- Carries one shoulder drive of a ceiling-hung picking robot. 180 a year, dry hall.
- Datum: the level shoulder axis. "Back" is measured from the arm's middle plane.
- Above: flat plate, 110 over the axis. M12 clearance holes at ±121 (202 and 124 back) and ±101 (88 back); 10 mm dowel holes at ±65, 85 back.
- Gearbox: flange 179 × 10, seated 120 back; pilot 140 h7 reaching 28 forward; 24 M6 screws on a 168 circle, driven from behind; body 152.
- Arm hub: face 59 back; boss 108, ending 86 back, with a stop dog out to radius 91. The dog sweeps from 27° over level to 112° under.
- Two stop blocks: radii 56 to 91.8, 27° long, 21 thick, 0.5° beyond the sweep.
- 8 mm gauge pin from behind, at radius 99, 24° over level.
- Loads: 1100 N m about the axis; 15 kN on a block, and briefly about twice that when it stops a running arm.

The bracket must hold the gearbox square and take 1100 N m into the plate. I mill it from 6061-T6 block: 180 a year doesn't call for a casting tool, and the bores need machining anyway.

The wall that carries the gearbox is 55 mm thick at its seat, and 33 where the dog's track is cut into its front, which is over half the way round. Two cheeks, 30 mm thick, run back to 218 mm and take the rear M12 screws, which spreads the six over 114 mm. The cheeks stand 214 mm apart, so the flange and its 24 screws go in from behind. Their lower edges fall away in an S.

The 140 mm bore is 28.5 deep, half a millimetre more than the pilot. It then closes to 112, which leaves 2 mm round the boss. From the front, a 22 mm deep track lets the dog swing. It runs from 139.5° under level to 54.5° over, so its ends back the blocks. The gauge hole passes 3 mm outside the track.

CAD program (build123d, mm):

```python
"""Gearbox bracket. Origin on the shoulder axis, in the arm's middle plane."""

from math import acos, atan2, cos, hypot, radians, sin
from types import SimpleNamespace
from build123d import *

ARM_TILT = 9
SHOULDER_RANGE = (-31, 94)  # tube 40 over level to 85 under it
PITCH = {4: 0.7, 5: 0.8, 6: 1, 8: 1.25, 10: 1.5, 12: 1.75, 20: 2.5}
CORE = {4: 3.3, 5: 4.2, 6: 5, 8: 6.8, 10: 8.5, 12: 10.2, 20: 17.5}
LEAD = 0.8
DOWEL = 10
DOWEL_DEEP = 16
PIN_TIGHT = 0.02  # a pressed dowel's hole is reamed so much under size
GAUGE = 8
THREAD_DEEP = {5: 14, 6: 13, 8: 16, 10: 21, 12: 26}  # blind tapped holes
HANG = 110  # shoulder axis under the plate
LOBE_R = 137
STEP_Y = -65  # the bracket's front face, toward the arm
STEP_R = 48
BRACKET_SCREWS = [(side * x, y) for side in (1, -1) for x, y in ((121, -202), (121, -124), (101, -88))]  # M12
BRACKET_DOWELS = [(-65, -85), (65, -85)]
BRACKET_R, BRACKET_KNEE, KNEE_R = 110, 5, 60  # round belly, height and radius of the turn into it
BRACKET_BACK, CHEEK_END, CHEEK_IN = -128, -218, 107
CHEEK_DROP, CHEEK_R = 20, 70  # each cheek falls away in an S
RECESS_D = 208  # room for the gearbox flange
LIP_D = 112  # the face closes in round the hub's boss
GAUGE_R, GAUGE_ANGLE = 99, 15  # the shoulder's zero: from its axis, and from the tube's
DOG_FLANKS = (-27, -13)
STOP_CORNER = 5
TRACK_R, TRACK_DEEP = 92, 22
BUFFER_ARC = 27
BUFFER_FREE = 0.5
OUTPUT_Y = -82  # shoulder gearbox's output face
SHOULDER_GEAR = SimpleNamespace(
    ratio=40, last=5, out_d=100, out_t=20, out_pcd=80, out_m=10, out_at=range(15, 360, 30), out_deep=16, out_pin=(28, 0), out_recess=40,
    nose=10, pilot=140, seat=38, flange=179, flange_t=10, pcd=168, m=6, at=range(0, 360, 15),
    body=152, body_end=88, neck=140, neck_end=158, neck_at=range(30, 360, 60), square=135, corner=6, face=223,
    bearing=(90, 125, 18), gear_w=30, ring=115, first_ring=108, first_w=20, in_bearing=(35, 62, 14), hub=56, clamp_x=-19)
SEAT_Y = OUTPUT_Y - SHOULDER_GEAR.seat
TRACK_FROM = ARM_TILT - SHOULDER_RANGE[1] + DOG_FLANKS[0] - BUFFER_FREE - BUFFER_ARC  # degrees over level
TRACK_TO = ARM_TILT - SHOULDER_RANGE[0] + DOG_FLANKS[1] + BUFFER_FREE + BUFFER_ARC
DOWN = (Align.CENTER, Align.CENTER, Align.MAX)


def polar(r, angle):
    return r * cos(radians(angle)), r * sin(radians(angle))


def circle_of(pcd, angles):
    return [polar(pcd / 2, a) for a in angles]


def at_height(z, points):
    return [(x, y, z) for x, y in points]


def outline(corners, plane=Plane.XY):
    """A sketch from corners (x, y) or (x, y, radius)."""
    with BuildSketch() as sketch:
        Polygon(*[c[:2] for c in corners], align=None)
        for x, y, r in (c for c in corners if len(c) == 3):
            fillet(sketch.vertices().sort_by_distance((x, y, 0))[0], r)
    return plane * sketch.sketch


def sector(inner, outer, start, end, r=STOP_CORNER):
    """A sketch of part of a ring, with round corners."""
    with BuildSketch() as sketch:
        with BuildLine():
            arcs = [CenterArc((0, 0), radius, start, end - start) for radius in (inner, outer)]
            for k in (0, 1):
                Line(arcs[0] @ k, arcs[1] @ k)
        make_face()
        fillet(sketch.vertices(), r)
    return sketch.sketch


def hole(d, depth):
    Cylinder(d / 2, depth, align=DOWN, mode=Mode.SUBTRACT)


def tapped(m, extra=0):
    hole(m, THREAD_DEEP[m] + extra)
    hole(CORE[m], THREAD_DEEP[m] + extra + 2 * PITCH[m])


def lead_in(d):
    Cone(d / 2 - LEAD, d / 2 + LEAD, 2 * LEAD, align=DOWN, mode=Mode.SUBTRACT)


def facing(point, way, x_dir=None):
    """A place whose z points that way: out of a hole, or toward a screw's head."""
    return Plane(point, x_dir=x_dir, z_dir=way).location


def bracket_corners():
    """The bracket seen along the shoulder axis; the belly is the round of the lowest corner."""
    lean = acos(BRACKET_R / hypot(LOBE_R, BRACKET_KNEE)) - atan2(BRACKET_KNEE, LOBE_R)
    return [(LOBE_R, HANG), (-LOBE_R, HANG), (-LOBE_R, BRACKET_KNEE, KNEE_R), (0, -BRACKET_R / sin(lean), BRACKET_R), (LOBE_R, BRACKET_KNEE, KNEE_R)]


def cheek_edge(grow=0.0):
    """Corners (y, z) of the S in which a cheek falls to the bracket's back."""
    turn = acos(1 - (BRACKET_BACK - CHEEK_END) / (2 * CHEEK_R))
    top, low = HANG - CHEEK_DROP, HANG - CHEEK_DROP - 2 * CHEEK_R * sin(turn)
    convex, concave = CHEEK_R + grow, CHEEK_R - grow
    return [(CHEEK_END - grow, top), (CHEEK_END + CHEEK_R - convex * cos(turn), top - convex * sin(turn)), (BRACKET_BACK - grow, low)], convex, concave


def cheek_side(grow=0.0):
    """The bracket's side view."""
    (top, middle, low), convex, concave = cheek_edge(grow)
    with BuildSketch(Plane.YZ) as side:
        with BuildLine():
            RadiusArc(top, middle, -convex)
            RadiusArc(middle, low, concave)
            Polyline(low, (low[0], -2 * HANG), (STEP_Y, -2 * HANG), (STEP_Y, HANG + grow), (top[0], HANG + grow), top)
        make_face()
    return side.sketch


BRACKET_GAUGE = polar(GAUGE_R, ARM_TILT + GAUGE_ANGLE)
PILOT_DEEP = SHOULDER_GEAR.seat - SHOULDER_GEAR.nose + 0.5


def track(r=STOP_CORNER):
    """The recess that the dog swings in; it is open to the middle."""
    return sector(LIP_D / 2 - 8, TRACK_R, TRACK_FROM, TRACK_TO, r)


gear, back = SHOULDER_GEAR, (0, -1, 0)
with BuildPart() as bracket:
    extrude(outline(bracket_corners(), Plane.XZ.offset(-STEP_Y)), STEP_Y - CHEEK_END, dir=back)
    fillet(bracket.edges().group_by(Axis.Y)[-1].sort_by(Axis.Z)[:-1], STEP_R)
    extrude(cheek_side(), 2 * LOBE_R, both=True, mode=Mode.INTERSECT)
    with Locations((0, BRACKET_BACK, 0)):
        Box(2 * CHEEK_IN, -CHEEK_END, 3 * HANG, align=(Align.CENTER, Align.MAX, Align.CENTER), mode=Mode.SUBTRACT)
    with Locations(facing((0, BRACKET_BACK, 0), back)):
        hole(RECESS_D, SEAT_Y - BRACKET_BACK)
    with Locations(facing((0, SEAT_Y, 0), back)):
        hole(gear.pilot, PILOT_DEEP)
        lead_in(gear.pilot)
        hole(LIP_D, STEP_Y - SEAT_Y)
    extrude(Plane.XZ.offset(-STEP_Y) * track(), TRACK_DEEP, dir=back, mode=Mode.SUBTRACT)
    with Locations(*[facing((x, SEAT_Y, z), back) for x, z in circle_of(gear.pcd, gear.at)]):
        tapped(gear.m)
    with Locations(*at_height(HANG, BRACKET_SCREWS)):
        tapped(12)
    with Locations(*at_height(HANG, BRACKET_DOWELS)):
        hole(DOWEL - PIN_TIGHT, DOWEL_DEEP)
    with Locations(facing((BRACKET_GAUGE[0], SEAT_Y, BRACKET_GAUGE[1]), back)):
        hole(GAUGE, STEP_Y - SEAT_Y)

result = bracket.part
```
